A toy robot takes commands from an infrared handset. Its receiver sits inside the chest, behind a round black dome, which is the part to design.

The datum is the centre of the ledge on which the dome sits, with distances measured forward.

- The recess is 21.5 mm across at the ledge, and its rim stands 4.2 mm forward.
- The ledge is 1.5 mm thick, with a 15 mm round window in its middle.
- Two slots go through the ledge, 9.8 mm left and right of centre. Each is 1.2 mm wide and 4.2 mm high.
- The receiver's lens lies on the axis, 4.5 mm behind the datum. Infrared must reach it, but the eye should see only black.
- The dome should bulge out past the rim.
- A child may press on it with 110 N, and must not be able to pick it out.
- It is used indoors, and 200,000 are needed a year.

The part has to look black and still pass infrared, so I mould it in a black polycarbonate made for that. PC also stands up to being pressed.

It is a cap with a 1.4 mm wall. A skirt 21.2 mm across rises 3.4 mm, which leaves its edge just inside the rim. The crown rises another 5 mm, so the dome stands 4.2 mm proud of the rim.

The skirt's end sits on the ledge as a ring from 9.2 to 10.6 mm radius, about 77 mm² without the two slots. A press of 110 N gives 110/77 = 1.4 MPa there, and none of it goes through the fastening.

Two flat tabs, 1 × 4 mm, pass through the slots and are staked behind the ledge. Their heads spread 0.7 mm all round. This needs no screw or glue, and nothing crosses the window. The tabs stand within the skirt's ring, so they leave the view clear.

CAD program (build123d, mm):

```python
"""Chest dome. The brief's datum, the centre of the ledge, lies at (0, -32, 179); forward is -y, and z is up."""

import math
from build123d import *

BOTH = (-1, 1)
THIN = 1.5  # thickness of the ledge
DOME_Z = 179
DOME_D = 21.2
DOME_Y = -35.4
DOME_RISE = 5
DOME_SEAT = -32  # y of the ledge that takes a push on the dome
DOME_TAB_X = 9.8
BEZEL = (12.6, -36.2, DOME_SEAT + THIN)  # ring round the dome: radius, y of its crown and of its inner face
TAB = (1, 4)  # thickness and width
TAB_STAKE = (0.7, 0.8)  # a tab's head: spread and height


def oblong(x0, x1, z0, z1):
    x0, x1 = sorted((x0, x1))
    return (x0, z0), (x1, z0), (x1, z1), (x0, z1)


def tab(x, z, root, face, staked):
    """A flat tab from root through a wall whose inner face lies at y = face; staked, it has its head."""
    (thick, wide), (spread, head) = TAB, TAB_STAKE
    straight = head * (1 + spread * (thick + wide) / (thick * wide) + 4 * spread ** 2 / (3 * thick * wide))
    ring = lambda y, more=0: Wire.make_polygon([(x + a, y, z + b) for a,
                                                b in oblong(-thick / 2 - more, thick / 2 + more, -wide / 2 - more, wide / 2 + more)])
    stem = Solid.make_loft([ring(root), ring(face + (0 if staked else straight))])
    return stem + Solid.make_loft([ring(face, spread), ring(face + head)]) if staked else stem


staked = True

r, edge = DOME_D / 2, DOME_SEAT - DOME_Y
rim, wall = r - 0.1, 1.4
ball = (rim * rim + DOME_RISE ** 2) / (2 * DOME_RISE)
with BuildPart() as dome:
    with BuildSketch(Plane((0, DOME_SEAT, DOME_Z), (0, 0, -1), (-1, 0, 0))):
        with BuildLine():
            outer, inner = [CenterArc((0, edge + DOME_RISE - ball), ball - less, 90,
                                      -math.degrees(math.asin((rim - less) / (ball - less)))) for less in (0, wall)]
            Polyline(outer @ 1, (r, 0), (r - wall, 0), inner @ 1)
            Line(inner @ 0, outer @ 0)
        make_face()
    revolve(axis=Axis((0, 0, DOME_Z), (0, 1, 0)))
    add([tab(hand * DOME_TAB_X, DOME_Z, DOME_SEAT - 0.3, BEZEL[2], staked) for hand in BOTH])

result = dome.part
```
